- We need 100 a year of a cross frame for a drone's fuselage, at y 220. All heights are from the floor datum, widths from the centre line.
- Skin around it: 233 wide outside, from z 94.5 to 361.5, wall 1.2, superelliptic. A glass tape 25 wide and 0.4 thick runs along the keel inside.
- Battery tray: 167 wide, 3 thick, underside at z 150, passes through.
- Two packs slide through on the tray. Together with their lanes they take the tray's width; tops at z 258, and they may swell by 7.
- Pull loops on the packs reach x ±47 and z 278; leads pass at about z 286.
- Two side plates, 3 thick, at x ±68, end here in tabs from z 274 to 292.
- An airspeed sensor needs two M3 fixings on the centre line at z 322 and 346.
- Load: the packs press on the tray with 230 N at 3.5 g; further supports stand at y 295, 400 and 497.

Nearly everything here passes through the frame, so it's a flat ring with a stepped window. Plywood 3 mm thick, cut by laser, needs no tooling and bonds well to the skin and plates.

The lower window is 169 wide and runs from z 150 to 267. Its sill carries the tray, with 1 mm of play at each side, and its top leaves 2 mm over a fully swollen pack. Above it a narrower window, 116 wide and up to z 312, passes loops and leads with 11 mm beside the loops.

That step leaves material for the side plates' slots, which are 3.3 x 18.3. Two 4 mm holes take tee nuts for the sensor.

A further window below the tray, 92 wide, saves weight and leaves a sill 12 deep. Even if half of the 230 N came onto this frame, spread over the tray's 167 mm, the sill would bend over that window with 115/167 x 92²/8 = 729 N mm. On a section of 3 x 12²/6 = 72 mm³ that is 10 MPa, about half of what birch plywood bears on edge. The bottom edge is cut flat to clear the keel tape.

The part in build123d (millimetres):

```python
"""Battery frame, drawn flat: x from the centre line, y is the height above the floor datum, z = 0 the middle of the plywood (y 220 in the drone)."""

import math
from dataclasses import dataclass
from functools import cache
from build123d import *

BOND = 0.15  # glue line
SLIP = 0.3  # play of a slot or socket that is printed, formed or cut by laser
SEAM = 0.09  # from a half shell's rim to its parting plane
PLY = 3
SHEET = 2  # aluminium plates
CLEAR_M3 = 3.4
TEE_NUT = (4, 10, 0.8)
FUSELAGE = (
    (-1215, 37, 263, 337, 2), (-1160, 37, 263, 337, 2), (-1050, 44, 252, 340, 2.2), (-880, 55, 229, 343, 2.4),
    (-700, 74, 196, 347, 2.4), (-550, 93, 160, 353, 2.4), (-400, 109, 124, 359, 2.4), (-250, 117, 102, 363, 2.4),
    (-100, 119, 94, 367, 2.4), (50, 119, 92, 369, 2.4), (200, 117, 94, 363, 2.4), (350, 109, 100, 343, 2.4),
    (470, 96, 111, 312, 2.4), (560, 77, 127, 277, 2.3), (610, 57, 145, 250, 2.2), (638, 35, 164, 227, 2.1),
    (649, 18, 179, 212, 2), (652, 9, 187, 205, 2))
HULL_WALL = 1.2
LINING = HULL_WALL + BOND  # depth of all that is bonded inside the fuselage
HULL_TAPE, TAPE_GLUE = (25, 0.4), 0.05  # glass tape laps the seams from inside: width, thickness
HULL_TAPES = {"Front keel tape": (-144, 576, -1), "Middle keel tape": (-612, -236, -1), "Rear keel tape": (-893, -746, -1), "Cone keel tape": (-1160, -1021, -1),
              "Front spine tape": (224, 576, 1), "Rear spine tape": (-893, -716, 1), "Cone spine tape": (-1160, -1021, 1)}  # from, to, below or above
BATTERY_FRAME = 220
REAR_FRAME = -606
FLOOR_Z = 150
AVIONICS_Z = 205
SIDE_X = 68
SIDE_TAB = (274, 292)
CHANNEL, CHANNEL_D = (90, 262), 26  # x, z of the cable way outside the side plates; an XT90 plug passes it
TRAY_Z = FLOOR_Z + PLY
PACK, LANE_PLAY, HEADROOM, DIVIDER_T = (75, 195, 105), 4, 7, 3  # a pack may be 4 wider and swell by 7 before it meets anything hard
PACK_X = DIVIDER_T / 2 + PACK[0] / 2
PACK_TOP = TRAY_Z + PACK[2]
PACK_WINDOW = (58, 240, 312, 14)  # for loops and leads in the battery frame: half width, sill, lintel, radius
RAIL_X = PACK_X + PACK[0] / 2 + LANE_PLAY
TRAY_HALF = RAIL_X + PLY
SHOE_T = 2
STACK_Y = -375
BOARD_T = 2.0
LOW_SPACER = 8
SPACER = 35
BOARD_Z = AVIONICS_Z + PLY + LOW_SPACER
MID_DECK_Z = BOARD_Z + BOARD_T + SPACER
TOP_DECK_Z = MID_DECK_Z + SHEET + SPACER


@dataclass(frozen=True)
class Unit:
    """A bought box with two tapped M3 holes in its underside, or with ears at its sides or ends."""
    bought: str
    size: tuple
    pitch: float
    grams: int
    finish: str = "black plastic"
    ears: str = ""


UNITS = {
    "Lift controller": Unit("finned speed controller 14S 60 A, 80 A peak, sensorless, opto-isolated input, sealed", (28, 68, 16), 76, 62, "aluminium", "ends"),
    "Cruise controller": Unit("finned speed controller 14S 80 A, 100 A peak, sensorless, opto-isolated input, sealed", (40, 84, 20), 92, 110, "aluminium", "ends"),
    "Servo regulator": Unit("servo regulator 14S to 7.4 V, 15 A, 25 A peak", (26, 56, 16), 34, 45, "black anodised aluminium", "sides"),
    "Autopilot": Unit("autopilot 5 V 3 W, three damped IMUs, barometer, 14 outputs", (46, 90, 24), 70, 75),
    "Satellite receiver": Unit("dual-antenna RTK receiver 5 V 1.5 W, SMA", (34, 56, 14), 40, 40, "grey anodised aluminium"),
    "Radio": Unit("command and telemetry radio 900 MHz 5 V 5 W, SMA", (34, 64, 16), 40, 55, "blue anodised aluminium"),
    "Radar": Unit("landing radar 24 GHz 5 V 1.5 W", (50, 60, 16), 40, 70),
    "Compass": Unit("CAN compass 5 V 0.2 W", (12, 34, 9), 24, 8),
    "Airspeed sensor": Unit("differential pressure sensor 5 V 0.2 W", (16, 34, 11), 24, 10, ears="sides"),
    "Battery socket": Unit("anti-spark connector pair 110 A, 300 A peak, with panel housing", (24, 30, 13), 32, 22, "yellow plastic", "sides"),
    "Fuse": Unit("bolt-down MIDI fuse 200 A 58 V in covered holder", (24, 64, 16), 32, 40, ears="sides"),
}


def about(middle, width):
    return middle - width / 2, middle + width / 2


def grown(span, more):
    return span[0] - more, span[1] + more


def curve(points):
    return Edge.make_spline(points, parameters=list(range(len(points))))


def band(outer, inner):
    """The face between two curves that run side by side."""
    return Face(Wire([outer, Edge.make_line(outer @ 1, inner @ 1), inner, Edge.make_line(inner @ 0, outer @ 0)]))


def lofted(faces, ruled=False):
    return Solid.make_loft([face.outer_wire() for face in faces], ruled)


def stations(a, b, step):
    count = max(round((b - a) / step), 1)
    return [a + (b - a) * k / count for k in range(count + 1)]


def blend(rows, at):
    """The sizes between two rows, on smooth curves that never overshoot them."""
    rates = [[(v - u) / (b[0] - a[0]) for u, v in zip(a[1:], b[1:])] for a, b in zip(rows, rows[1:])]
    slopes = [rates[0], *([2 * p * q / (p + q) if p * q > 0 else 0 for p, q in zip(a, b)] for a, b in zip(rates, rates[1:])), rates[-1]]
    k = max([0] + [i for i, row in enumerate(rows[:-1]) if row[0] <= at])
    h = rows[k + 1][0] - rows[k][0]
    t = (at - rows[k][0]) / h
    return [(1 + 2 * t) * (1 - t) ** 2 * a + t * (1 - t) ** 2 * h * p + t * t * (3 - 2 * t) * b + t * t * (t - 1) * h * q
            for a, b, p, q in zip(rows[k][1:], rows[k + 1][1:], slopes[k], slopes[k + 1])]


@dataclass(frozen=True)
class Hull:
    """A body along y through superelliptic sections. Depth is measured inward from its skin."""
    rows: tuple
    step: float

    @cache
    def size(self, y):
        return blend(self.rows, y)

    def level(self, x, y, z):
        half, low, high, full = self.size(y)
        return (abs(x / half) ** full + abs((2 * z - low - high) / (high - low)) ** full) ** (1 / full)

    def normal(self, p):
        steps = (Vector(0.05, 0, 0), Vector(0, 0.05, 0), Vector(0, 0, 0.05))
        return Vector(*(self.level(*(p + e)) - self.level(*(p - e)) for e in steps)).normalized()

    def point(self, y, angle, depth=0):
        """Angle runs from -90 at the keel to 90 at the spine."""
        half, low, high, full = self.size(y)
        c, s = math.cos(math.radians(angle)), math.sin(math.radians(angle))
        r = (abs(c) ** full + abs(s) ** full) ** (-1 / full)
        skin = Vector(half * r * c, y, (low + high) / 2 + (high - low) / 2 * r * s)
        out = self.normal(skin)
        return skin - Vector(out.X, 0, out.Z) * (depth / (1 - out.Y ** 2))

    def angle_where(self, y, beyond, depth=0, low=-90, high=90):
        for _ in range(20):
            middle = (low + high) / 2
            low, high = (low, middle) if beyond(self.point(y, middle, depth)) else (middle, high)
        return low

    def at_height(self, y, z, depth=0):
        return self.point(y, self.angle_where(y, lambda p: p.Z > z, depth), depth)

    def spot(self, y, angle):
        """A place on the skin, with z looking out."""
        p = self.point(y, angle)
        out = self.normal(p)
        return Location(Plane(p, x_dir=Vector(0, 1, 0).cross(out), z_dir=out))

    def arc(self, y, start, end, depth=0):
        return [self.point(y, start + (end - start) * k / 20, depth) for k in range(21)]

    def flank(self, y, depth=0, seam=0):
        points = self.arc(y, -90, 90, depth)
        return curve([Vector(seam, y, points[0].Z), *points[1:-1], Vector(seam, y, points[-1].Z)])

    def section(self, y, depth=0):
        right = self.flank(y, depth)
        return Face(Wire([right, right.mirror(Plane.YZ)]))

    def solid(self, y0, y1, depth=0, step=None):
        return lofted([self.section(y, depth) for y in stations(y0, y1, min(step or self.step, (y1 - y0) / 2))])

    def half_shell(self, y0, y1, wall):
        return [band(self.flank(y, 0, SEAM), self.flank(y, wall, SEAM)) for y in stations(y0, y1, self.step)]

    def off_seam(self, y, x, depth=0):
        """The angle above the widest line at which the section has narrowed to x."""
        return self.angle_where(y, lambda p: p.X < x, depth, low=0)

    def tape(self, y0, y1, side, wall, width, thick):
        """The sections of a tape inside the upper (1) or lower (-1) seam."""
        def section(y):
            angle = self.off_seam(y, width / 2, wall)
            return band(*(curve(self.arc(y, side * angle, side * (180 - angle), wall + TAPE_GLUE + more)[::4]) for more in (0, thick)))
        return [section(y) for y in stations(y0, y1, self.step)]


BODY = Hull(FUSELAGE, 22)
DOWN = Rot(180, 0, 0)
UNIT_PLACES = {  # the underside of each, and the thickness of the plate that it is screwed to
    "Radar": (Pos(0, -472, AVIONICS_Z) * DOWN, PLY),
    "Autopilot": (Pos(0, STACK_Y, MID_DECK_Z + SHEET), SHEET),
    "Satellite receiver": (Pos(21, STACK_Y, TOP_DECK_Z + SHEET), SHEET),
    "Radio": (Pos(-21, STACK_Y, TOP_DECK_Z + SHEET), SHEET),
    "Compass": (Pos(0, REAR_FRAME - PLY / 2, 334) * Rot(90, 0, 90), PLY),
    "Airspeed sensor": (Pos(0, BATTERY_FRAME - PLY / 2, 334) * Rot(90, 0, 90), PLY),
    "Servo regulator": (Pos(-34, -552, AVIONICS_Z + PLY), PLY),
}


def unit_holes(name, place=None):
    unit = UNITS[name]
    return [(place or UNIT_PLACES[name][0]) * (Pos(v, 0) if unit.ears == "sides" else Pos(0, v)) for v in about(0, unit.pitch)]


def unit_drill(name):
    """The hole in the plate: for a tee nut under an ear, else for a screw from behind."""
    return TEE_NUT[0] if UNITS[name].ears else CLEAR_M3


def frame_outline(y):
    """What fits inside the fuselage at both faces of a frame, drawn as (x, z)."""
    middle = Vector(0, y, sum(BODY.size(y)[1:3]) / 2)
    pairs = zip(*(BODY.arc(face, -90, 90, LINING) for face in about(y, PLY)))
    points = [min(pair, key=lambda p: (p - middle).length) for pair in pairs]
    right = curve([Vector(p.X if 0 < k < 20 else 0, p.Z) for k, p in enumerate(points)])
    return Face(Wire([right, right.mirror(Plane.YZ)]))


def tape_flat(y, side):
    """The height at which a frame is cut off to clear a seam's tape."""
    depth = LINING + HULL_TAPE[1]
    return side * min(side * BODY.point(face, side * BODY.off_seam(face, HULL_TAPE[0] / 2, HULL_WALL), depth).Z for face in about(y, PLY))


LINTEL = PACK_TOP + HEADROOM + SHOE_T
y = BATTERY_FRAME
windows = [(TRAY_HALF + 1, FLOOR_Z, LINTEL, 1), PACK_WINDOW, (46, 112, 138, 12)]
top = None
slots = grown(SIDE_TAB, SLIP / 2)
channels = False
unit = "Airspeed sensor"

with BuildPart() as frame:
    with BuildSketch():
        add(frame_outline(y))
        for y0, y1, side in HULL_TAPES.values():
            if y0 < y < y1:
                with Locations((0, tape_flat(y, side) + side * 10)):
                    Rectangle(300, 20, mode=Mode.SUBTRACT)
        for half, sill, lintel, radius in windows:
            with Locations((0, (sill + lintel) / 2)):
                RectangleRounded(2 * half, lintel - sill, radius, mode=Mode.SUBTRACT)
        if top:
            with Locations((0, top + 150)):
                Rectangle(300, 300, mode=Mode.SUBTRACT)
        if slots:
            with Locations([(x, sum(slots) / 2) for x in (SIDE_X, -SIDE_X)]):
                Rectangle(PLY + SLIP, slots[1] - slots[0], mode=Mode.SUBTRACT)
        if channels:
            with Locations([(x, CHANNEL[1]) for x in (CHANNEL[0], -CHANNEL[0])]):
                Circle(CHANNEL_D / 2, mode=Mode.SUBTRACT)
        if unit:
            with Locations([(hole.position.X, hole.position.Z) for hole in unit_holes(unit)]):
                Circle(unit_drill(unit) / 2, mode=Mode.SUBTRACT)
    extrude(amount=PLY / 2, both=True)

result = frame.part
```
